The upper rear cover of a robot's base closes the space between the lower side panels and the waist skirt. Datum is the panels' top edge, on the column's axis.

The panels' outline is 525 mm wide at 31 mm ahead and closes in a smooth curve 280 mm behind. You bond to their top, a flat ledge reaching 12 mm in from the outline, with a locating lip 5 mm inside it and 4 mm high.

The skirt inside is 336 mm wide at 213 mm height and reaches 145 mm behind the axis at 281 mm. Your upper edge joins those heights in a 21° slope, with about 3 mm of gap. Below it the skirt flares on, to 372 mm wide and 174 mm behind the axis at its foot, 108 mm up.

A front cover ends 32.6 mm ahead, where the skirt is widest. Batteries and a deck reach 118 mm to each side, 130 mm behind and 115 mm high.

It draws off to the rear without lifting. Visitors may lean on it. Two a year.

This cover has to look like one body with the front cover. I vacuum form the whole hood in ABS over one form and rout it into two halves. The curves then run through the joint.

The wall is 3 mm, enough to stand on the ledge and meet the locating lip with 2 mm of room at the foot and, because of its lean, about 0.7 mm at the lip's top. It leans inward from the panels to the skirt, so the shell releases from the form, and it rolls over at the flanks and back just below the upper edge.

The router trims that edge along the 21° slope, 3 mm clear of the skirt. The gap is set at the skirt's width 9 mm further down, because the skirt flares toward the edge's underside.

The half starts 31.4 mm ahead of the axis, 1.2 mm from the front cover. That is the skirt's widest place, so the opening only widens toward the front and the cover draws straight off.

The part in CadQuery (millimetres):

```python
"""Rear bonnet.

The origin is on the floor, 232 below the panels' top edge and 24 behind the column's axis; y runs to the rear, z up.
"""

import math
import cadquery as cq

plate = 4.76
heavy = 6.35
chassis_z = 135  # underside
chassis_top = chassis_z + heavy
short_post = 200
long_post = 270
deck_z = chassis_top + short_post
deck_top = deck_z + plate
waist_z = deck_top + long_post
waist_top = waist_z + plate
waist_y = -24
base_wall = 3
skirt_wall = 2
belt_z = 232
base_rows = [(82, 249, -304, 239, -150, 3.5, 2.4), (105, 255, -314, 246, -150, 3.5, 2.4), (165, 264, -322, 254, -150, 3.5, 2.4),
             (belt_z, 266, -322, 256, -150, 3.5, 2.4)]
hood_y, hood_gap = -56, 1.2  # the base cover parts where the skirt is widest, so that both halves draw off freely
bonnet_rows = [(0, 0, 0), (0.2, 0.06, 0.15), (0.45, 0.2, 0.5), (0.7, 0.47, 0.8), (0.88, 0.76, 0.93), (1, 1, 1), (1.2, 1.42, 1.12)]
hem_front, hem_slope, hem_roll = (-238, 375), 21, 7
hem_gap, hem_drop = 3, 9  # the hem clears the flaring skirt at the height of its own underside
skirt_top = waist_top + skirt_wall
skirt_rows = [(340, 186, -252, 150, -72, 3.9, 2.3), (450, 167, -208, 131, -56, 3.1, 2.2), (540, 150, -178, 117, -40, 2.45, 2.1),
              (skirt_top, 133, -157, 109, waist_y, 2, 2)]


def blend(rows, h):
    """The row at height h, on a smooth curve through the rows."""
    def slope(i):
        a, b, c = rows[max(i - 1, 0)], rows[i], rows[min(i + 1, len(rows) - 1)]
        p, q = b[0] - a[0], c[0] - b[0]
        return [((v - u) * q / p + (w - v) * p / q if p and q else w - u) / (p + q) for u, v, w in zip(a, b, c)]

    k = min(max(sum(r[0] <= h for r in rows) - 1, 0), len(rows) - 2)
    span = rows[k + 1][0] - rows[k][0]
    t = (h - rows[k][0]) / span
    return [(1 + 2 * t) * (1 - t) ** 2 * a + t * (1 - t) ** 2 * span * p + t * t * (3 - 2 * t) * b + t * t * (t - 1) * span * q
            for a, b, p, q in zip(rows[k], rows[k + 1], slope(k), slope(k + 1))]


def on_rows(rows):
    """A surface through rows: its point at a height and a turn from the rear."""
    def point(turn, h):
        z, half, front, back, widest, full_front, full_back = blend(rows, h)
        c, s = -math.sin(turn), math.cos(turn)
        n, depth = (full_front, widest - front) if s < 0 else (full_back, back - widest)
        r = (abs(c) ** n + abs(s) ** n) ** (-1 / n)
        return cq.Vector(half * c * r, widest + depth * s * r, z)
    return point


def normal(surface, turn, h):
    return (surface(turn + 1e-3, h) - surface(turn - 1e-3, h)).cross(surface(turn, h + 1e-4) - surface(turn, h - 1e-4)).normalized()


def under(surface, turn, h, depth):
    return surface(turn, h) - normal(surface, turn, h) * depth if depth else surface(turn, h)


def turns(count=32):
    return [2 * math.pi * k / count for k in range(count)]


def ring(points):
    """A smooth closed outline, in a left and a right half."""
    n = len(points) // 2
    way = lambda k: ((points[k + 1] - points[k - 1]) * 8 - (points[k + 2] - points[k - 2])) * (1 / 12)
    return cq.Wire.assembleEdges(
        [cq.Edge.makeSpline(half, tangents=[way(a), way(b)], parameters=list(range(n + 1)), scale=False)
         for half, a, b in ((points[:n + 1], 0, n), (points[n:] + points[:1], n, 0))])


def lofted(surface, heights, depth=0):
    """The solid inside a surface, or depth under it, with flat ends."""
    def at_end(turn, h):
        a, b, c = (surface(t, h) for t in (0, 2, 4))
        off = lambda v: (under(surface, turn, v, depth) - a).dot((b - a).cross(c - a))
        for _ in range(6):
            h -= off(h) * 1e-4 / (off(h + 1e-4) - off(h))
        return under(surface, turn, h, depth)

    return cq.Solid.makeLoft([ring([at_end(t, h) if depth and h in (heights[0], heights[-1]) else under(surface, t, h, depth)
                                    for t in turns()]) for h in heights])


def shelled(surface, heights, wall):
    """A wall of even thickness under a surface, open at both ends."""
    solids = [lofted(surface, heights, d) for d in (0, wall)]
    ends = [sorted((f for f in s.Faces() if f.geomType() == "PLANE"), key=lambda f: f.Center().z) for s in solids]
    sides = [f for s in solids for f in s.Faces() if f.geomType() != "PLANE"]
    rims = [cq.Face.makeFromWires(a.outerWire(), [b.outerWire()]) for a, b in zip(*ends)]
    return cq.Solid.makeSolid(cq.Shell.makeShell(sides + rims))


def steps(low, high, count=10, crowd=1):
    """Heights of a loft's sections, crowded toward the top if crowd is over 1."""
    return [high - (high - low) * (1 - k / (count - 1)) ** crowd for k in range(count)]


hems = {}


def hem(turn):
    """Where the bonnet's upper edge meets the skirt: a plane that rises to the rear."""
    if turn not in hems:
        z = hem_front[1]
        for _ in range(25):
            p = on_rows(skirt_rows)(turn, z)
            z = hem_front[1] + (p.y - hem_front[0]) * math.tan(math.radians(hem_slope))
        way = normal(on_rows(skirt_rows), turn, z)
        hems[turn] = p, cq.Vector(way.x, way.y, 0).normalized()
    return hems[turn]


def on_bonnet(turn, h):
    """From the belt line in and up to the hem, where its flanks and back roll over toward the skirt."""
    foot, (top, out) = on_rows(base_rows)(turn, belt_z), hem(turn)
    rise, (_, front, rear) = top.z - belt_z, blend(bonnet_rows, h)
    share = rear + (front - rear) * (1 + math.tanh(-3.5 * math.cos(turn))) / 2
    below = (1 - h) * rise / hem_roll
    roll = hem_roll * share * math.cos(turn / 2) ** 2 * (1 - math.exp(-below) if below > 0 else below)
    p = foot + (top - foot) * share + out * roll
    return cq.Vector(p.x, p.y, belt_z + rise * h)


bonnet_steps = steps(0, 1, 16, 1.5)


def hem_outline():
    points = [(on_rows(skirt_rows)(turn, hem(turn)[0].z - hem_drop), hem(turn)[1]) for turn in turns()]
    return ring([cq.Vector(p.x, p.y, 0) + out * hem_gap for p, out in points])


opening = cq.Solid.extrudeLinear(hem_outline(), [], cq.Vector(0, 0, waist_z))
rear_half = (
    cq.Workplane("XY", origin=(0, hood_y + hood_gap / 2, 0))
    .box(1200, 400 - hood_y - hood_gap / 2, 2000, centered=(True, False, True))
)

result = (
    cq.Workplane(obj=shelled(on_bonnet, bonnet_steps, base_wall))
    .cut(cq.Workplane(obj=opening))
    .intersect(rear_half)
)
```
